Please design the ring that joins the motor half of a servo drive to its electronics housing. Space between the two is 10 mm, inside a 57.2 mm square. Datum: front joint face and axis, z rearward, x and y seen from the rear.

In front is the encoder housing, with a 52 mm bore 2.5 mm deep and a 2.7 mm hole for a locating pin at (24.8, -15). M4 × 35 cap screws on a 46 mm square must pass through this part and the 22.7 mm long encoder housing into the motor, 7.3 mm deep.

Behind is the electronics housing: a 3 mm wall with a 42 mm bore, M3 screws on 31 wide by 42 high, entered from inside it, and a 2.7 mm pin hole at (-22.2, 13). A gasket 1 mm thick and 3 mm wide seals this joint to IP54, squeezed to 0.8 mm.

Five motor leads pass through and need room for a loop. A pull on an outside cable puts 2.7 N m of bending on the rear joint. 5,000 a year.

Two screw patterns have to cross within 10 mm, round a hollow middle. I die-cast the ring in A380 and turn both joint faces and pilots.

The front pilot is 51.94 mm and 2 mm long, the rear one 41.94 mm and 2.6 mm long. Each leaves 0.06 mm of play in its bore. Inside, the ring is open to 38 mm at the rear and about 48 mm in front, where the leads coil.

The M4 heads sink 5 mm into the rear face, so the housing can close over them. The M3 threads are tapped between them. At 2.7 N m over a height of 42 mm, the two loaded screws see about 32 N each.

The housing bears on a 50.2 mm square land, and the gasket lies in a rebate 0.8 mm deep round it. The M4 pockets cut into that rebate and leave 1.4 mm of gasket seated at the narrowest point. That is accepted to keep the screws inside the square.

The part in CadQuery (millimetres):

```python
"""Adapter."""

from math import radians, tan
import cadquery as cq

BODY = 57.2
STOCK = 0.4  # on cast faces that are machined
LEAD = 0.4  # lead-in chamfers
PRESS = 0.02
PILOT_PLAY = 0.06
GASKET_SET = 0.8
PITCH = {2.5: 0.45, 3: 0.5, 4: 0.7}
CLEARANCE = {2.5: 2.9, 3: 3.4, 4: 4.5}
CORNER = 2.8
PILOT_D = 52
PILOT_L = 2
PILOT_WALL = 2
TIE_PITCH = 46
TIE_SINK = 5
TIE_SINK_D = 7.6
ADAPTER_L = 10
WINDOW_D, WINDOW_PILOT_L, ADAPTER_WEB, ADAPTER_LAND = 42, 2.6, 4.4, 50.2
HOUSING_SCREW, HOUSING_SCREW_L = (31, 42), 8
CLOCK_PIN_D = 2.5
CLOCK_PIN_DEPTH = 4.5
ADAPTER_PIN = (24.8, -15)
HOUSING_PIN = (-22.2, 13)
WALL = 3


def corners(width, height):
    return [(a * width / 2, b * height / 2) for a, b in ((1, 1), (-1, 1), (-1, -1), (1, -1))]


TIES = corners(TIE_PITCH, TIE_PITCH)
HOUSING_SCREWS = corners(*HOUSING_SCREW)
HOUSING_GRIP = HOUSING_SCREW_L - WALL


def tap_depths(size, grip):
    """Depth of the thread and of its core hole, for a screw that enters by grip."""
    run_out = 1.5 * PITCH[size] + 0.1
    return round(grip + run_out, 1), round(grip + 2 * run_out + 0.1, 1)


def tapped(part, size, grip):
    """Blind tapped holes, down from the current locations."""
    thread, core = tap_depths(size, grip)
    return part.cboreHole(size - PITCH[size], size, thread, core)


def reamed(part, d, depth):
    """Blind seats for pins, with the drilled hole running on."""
    return part.cboreHole(round(d - 0.2, 1), d, depth, depth + 0.7)


def pilot(d, z, length):
    """A turned pilot on a joint face; length is signed."""
    r, end, way = (d - PILOT_PLAY) / 2, z + length, 1 if length > 0 else -1
    return (
        cq.Workplane("XZ")
        .polyline([(0, z), (r, z), (r, end - way * LEAD), (r - LEAD, end), (0, end)])
        .close()
        .revolve(360, (0, 0), (0, 1))
    )


def cavity():
    """The cored room in the pilot and the window above it."""
    room, window, floor = PILOT_D / 2 - PILOT_WALL, WINDOW_D / 2 - PILOT_WALL, ADAPTER_L - ADAPTER_WEB
    end = ADAPTER_L + WINDOW_PILOT_L
    profile = (
        cq.Sketch()
        .polygon([
            (0, -PILOT_L),
            (room, -PILOT_L),
            (room - 1, floor),
            (window + 0.4, floor),
            (window, end),
            (0, end),
            (0, -PILOT_L),
        ])
        .vertices(cq.selectors.NearestToPointSelector((room - 1, floor, 0)))
        .fillet(1.2)
        .reset()
        .vertices(cq.selectors.NearestToPointSelector((window + 0.4, floor, 0)))
        .fillet(1)
        .reset()
    )
    return cq.Workplane("XZ").placeSketch(profile).revolve(360, (0, 0), (0, 1))


chamfered_square = cq.Sketch().rect(BODY, BODY).vertices().chamfer(CORNER).reset()
front = cq.Workplane("XY")
rear = cq.Workplane("XY", origin=(0, 0, ADAPTER_L))
adapter_pin = cq.Workplane(cq.Plane((*ADAPTER_PIN, 0), (1, 0, 0), (0, 0, -1)))

adapter = (
    cq.Workplane("XY", origin=(0, 0, -STOCK))
    .placeSketch(chamfered_square)
    .extrude(ADAPTER_L + STOCK, taper=1.5)
    .copyWorkplane(front)
    .rect(2 * BODY, 2 * BODY)
    .cutBlind(-STOCK)
    .union(pilot(PILOT_D, 0, -PILOT_L))
    .union(pilot(WINDOW_D, ADAPTER_L, WINDOW_PILOT_L))
    .cut(cavity())
)

# The housing bears on the square land; its gasket lies in the rebate round it
adapter = (
    adapter.copyWorkplane(rear)
    .rect(2 * BODY, 2 * BODY)
    .rect(ADAPTER_LAND, ADAPTER_LAND)
    .cutBlind(-GASKET_SET)
)

adapter = adapter.copyWorkplane(rear).pushPoints(TIES).cboreHole(CLEARANCE[4], TIE_SINK_D, TIE_SINK)
adapter = tapped(adapter.copyWorkplane(rear).pushPoints(HOUSING_SCREWS), 3, HOUSING_GRIP)
adapter = reamed(adapter.copyWorkplane(adapter_pin).pushPoints([(0, 0)]), CLOCK_PIN_D - PRESS, CLOCK_PIN_DEPTH)
adapter = reamed(adapter.copyWorkplane(rear).pushPoints([HOUSING_PIN]), CLOCK_PIN_D - PRESS, CLOCK_PIN_DEPTH)

result = adapter
```
